This body holds a hand-cranked drill together. Datum: where the upright wheel axis Z crosses the spindle axis X, chuck at −X.

Along X it carries a 7.94 mm spindle with its tail at −25, a 7 mm thrust ball behind that tail, and an 8 mm handle rod pressed in from the rear. Two pinions, 25.6 mm across, fill 30.6 to 46.4 mm on each side and mesh upwards. The front one has an upright cross pin at −33.8 that must be removable.

On Z an 8 mm axle is pressed in. Its collar rests at +3.5, and a knob's 16.6 mm foot at −8.7.

Stay below +8 under the wheel, behind −83 (chuck) and ahead of +66.5 (handle). Loads: 150 N thrust, 1.5 N m, and 100 N across the chuck at −135. Damp sheds; 20,000 a year.

Three bores must stay true to each other under load, in a shape full of pockets. I die cast it in aluminium A380, then drill and ream the bores in one jig and paint the rest.

The body is a tray 34 mm wide with 3 mm walls. Each pinion gets a pocket 27.2 mm across, 0.8 mm clear of its teeth. The pockets cut the tray open, so gussets run from the axle post and the end bosses into the housing bottoms, 15 mm below the axis.

The spindle runs on both sides of its pinion: 31 mm of bore in front, about 4.5 mm behind. The front bore ends in the drill's 118° cone, which seats the ball, with a grease well above. At 150 N that seat is near first yield, so it may bed in slightly.

The post is 14.4 mm across at its top, 16 mm at its foot and 12.2 mm high. A 4 mm hole under the cross pin lets a drift through.

CAD program (CadQuery, mm):

```python
"""Frame."""

from math import radians, sin, tan
import cadquery as cq

HEEL = 45.6
PINION_HUB_X = 30.6
HEEL_BOSS = 0.8
PIN_X = 33.8
DRAFT, POCKET_DRAFT = 2, 1.5
BOSS_R, COLLAR_R, BEAD_R, BEAD_L = 6.7, 7.1, 7.8, 4
FRAME_FRONT, FRAME_REAR = -78, 66
TRAY_X, TRAY_Y, WALL = 50, 17, 3
POINT_X, POINT_Y = 64, 2.5
POCKET_R, HOUSING_R, HEEL_PLAY, HUB_PLAY = 13.6, 15.4, 0.6, 0.8
POCKET_IN, POCKET_OUT = PINION_HUB_X - HUB_PLAY, HEEL + HEEL_BOSS + HEEL_PLAY
BEARING_X, BEARING_R, SPINE_W, SPINE_Z, GUSSET_W, GUSSET_Z = 15, 6.2, 4.6, 3, 5.5, 15  # inner bearings and ribs
POST_R, POST_Z, POST_FOOT = 7.5, 3.5, -8.7  # the boss between wheel and side knob
BORE_D = 8
DRIFT_D = 4
BALL_D, TAIL_X, WELL_X, WELL_L, WELL_W = 7, 25, 22, 6.5, 5.5  # thrust ball, and the grease well over it
DRILL_POINT = radians(59)  # half the angle of a drill's point
BORE_END = TAIL_X - BALL_D / 2 * (1 + 1 / sin(DRILL_POINT))


def drilled(diameter, depth):
    """A blind hole along +Z, with the drill's point beyond its depth."""
    return (
        cq.Workplane("XZ")
        .polyline([(0, 0), (diameter / 2, 0), (diameter / 2, depth), (0, depth + diameter / 2 / tan(DRILL_POINT))])
        .close()
        .revolve(360, (0, 0), (0, 1))
    )


def frame_casting():
    floor, tray_end = WALL - BOSS_R, POCKET_IN - WALL

    # the tray's body, whose pointed ends are cored from below
    frame = (
        cq.Workplane("XY")
        .polyline([(-POINT_X, -POINT_Y), (-TRAY_X, -TRAY_Y), (TRAY_X, -TRAY_Y), (POINT_X, -POINT_Y),
                   (POINT_X, POINT_Y), (TRAY_X, TRAY_Y), (-TRAY_X, TRAY_Y), (-POINT_X, POINT_Y)])
        .close()
        .extrude(-BOSS_R, taper=DRAFT)
        .faces("<Z").edges().fillet(0.8)
    )
    core = (
        cq.Workplane("XY", origin=(0, 0, -BOSS_R))
        .polyline([(TRAY_X, 4 - TRAY_Y), (POINT_X - 2.5, -1), (POINT_X - 2.5, 1), (TRAY_X, TRAY_Y - 4)])
        .close()
        .extrude(BOSS_R - WALL, taper=DRAFT)
    )
    frame = frame.cut(core).cut(core.mirror("YZ"))

    # pinion housings
    section = (
        cq.Sketch()
        .polygon([(tray_end, 0), (TRAY_X + 0.3, 0), (TRAY_X - 0.3, HOUSING_R), (tray_end + 0.6, HOUSING_R), (tray_end, 0)])
        .vertices(">Y").fillet(1.5)
        .reset()
    )
    housing = cq.Workplane("XY").placeSketch(section).revolve(180, (0, 0), (-1, 0))
    frame = frame.union(housing).union(housing.mirror("YZ"))

    # gussets run from the post and from the end bosses into the bottom of each housing
    gusset = (
        cq.Workplane("XZ")
        .polyline([(POST_R, floor), (POST_R, POST_FOOT + 0.5), (tray_end, -GUSSET_Z), (TRAY_X, -GUSSET_Z),
                   (POINT_X - 1, 1 - BOSS_R), (POINT_X - 1, floor)])
        .close()
        .extrude(GUSSET_W, both=True)
        .intersect(cq.Workplane("XY").rect(2 * POINT_X, GUSSET_W).extrude(-GUSSET_Z, taper=DRAFT))
    )
    frame = frame.union(gusset).union(gusset.mirror("YZ"))

    # the tray's hollow, with a plinth for each inner bearing
    plan = (
        cq.Sketch()
        .rect(2 * tray_end, 2 * (TRAY_Y - WALL))
        .push([(-tray_end, 0), (tray_end, 0)])
        .rect(2 * (tray_end - BEARING_X), 2 * BEARING_R + 0.2, mode="s")
        .reset()
        .vertices().fillet(1.5)
        .reset()
    )
    hollow = (
        cq.Workplane("XY")
        .placeSketch(plan)
        .extrude(floor, taper=DRAFT)
        .faces("<Z").edges().fillet(0.6)
    )
    frame = frame.cut(hollow)

    # inner bearings and beaded end bosses
    for side, end in ((-1, -FRAME_FRONT), (1, FRAME_REAR)):
        boss = (
            cq.Workplane(cq.Plane((0, 0, 0), (side, 0, 0), (0, 0, 1)))
            .moveTo(BEARING_X + 1, 0)
            .lineTo(end, 0)
            .lineTo(end, BEAD_R - 2.2)
            .tangentArcPoint((end - 2.2, BEAD_R), relative=False)
            .lineTo(end - BEAD_L + 1.15, BEAD_R)
            .tangentArcPoint((end - BEAD_L, BEAD_R - 1.15), relative=False)
            .lineTo(end - BEAD_L, BOSS_R - 0.1)
            .lineTo(TRAY_X + 1, BOSS_R - 0.1)
            .lineTo(TRAY_X - 0.5, COLLAR_R)
            .lineTo(POCKET_OUT - 1, COLLAR_R)
            .lineTo(POCKET_IN + 1, BEARING_R)
            .lineTo(BEARING_X + 2.5, BEARING_R)
            .close()
            .revolve(360, (0, 0), (1, 0))
        )
        frame = frame.union(boss)

    # post and spine
    spine = (
        cq.Workplane("XY", origin=(0, 0, floor))
        .rect(2 * (BEARING_X + 3), SPINE_W)
        .extrude(SPINE_Z - floor, taper=DRAFT)
    )
    post = (
        cq.Workplane("XZ")
        .polyline([(0, POST_FOOT), (POST_R + 0.5, POST_FOOT), (POST_R + 1.2, -BOSS_R), (POST_R + 0.8, floor),
                   (POST_R, floor + 0.8), (POST_R - 0.3, POST_Z), (0, POST_Z)])
        .close()
        .revolve(360, (0, 0), (0, 1))
    )
    frame = frame.union(spine).union(post)

    pocket = pinion_pocket()
    frame = frame.cut(pocket).cut(pocket.rotate((0, 0, 0), (0, 0, 1), 180))
    frame = frame.cut(drift_hole())
    well = (
        cq.Workplane("XY", origin=(-WELL_X, 0, BEARING_R))
        .placeSketch(cq.Sketch().rect(WELL_L, WELL_W).vertices().fillet(2).reset())
        .extrude(-1.5 * BEARING_R, taper=3)
    )
    return frame.cut(well)


def pinion_pocket():
    """The room of one pinion; its end walls lean by the draft."""
    reach = POCKET_R + 1
    below, above = (tan(radians(POCKET_DRAFT)) * height for height in (reach - BOSS_R, reach + BOSS_R))
    return (
        cq.Workplane("XZ")
        .polyline([(POCKET_IN + below, -reach), (POCKET_OUT - below, -reach),
                   (POCKET_OUT + above, reach), (POCKET_IN - above, reach)])
        .close()
        .extrude(reach, both=True)
        .intersect(cq.Workplane("YZ").circle(POCKET_R).extrude(TRAY_X))
        .edges("%ELLIPSE").fillet(1.2)
    )


def drift_hole():  # under the pinion's pin
    return cq.Workplane(
        obj=cq.Solid.makeCone(
            DRIFT_D / 2 + 0.2, DRIFT_D / 2, HOUSING_R - POCKET_R + 0.3, pnt=cq.Vector(-PIN_X, 0, -HOUSING_R)
        )
    )


frame = frame_casting()
for side, end in ((-1, -FRAME_FRONT), (1, FRAME_REAR)):
    bore = drilled(BORE_D, end - BORE_END - BORE_D / 2 / tan(DRILL_POINT))
    frame = frame.cut(bore.rotate((0, 0, 0), (0, 1, 0), -90 * side).translate((side * end, 0, 0)))
frame = frame.cut(cq.Workplane("XY").circle(BORE_D / 2).extrude(2 * HOUSING_R, both=True))

result = frame
```
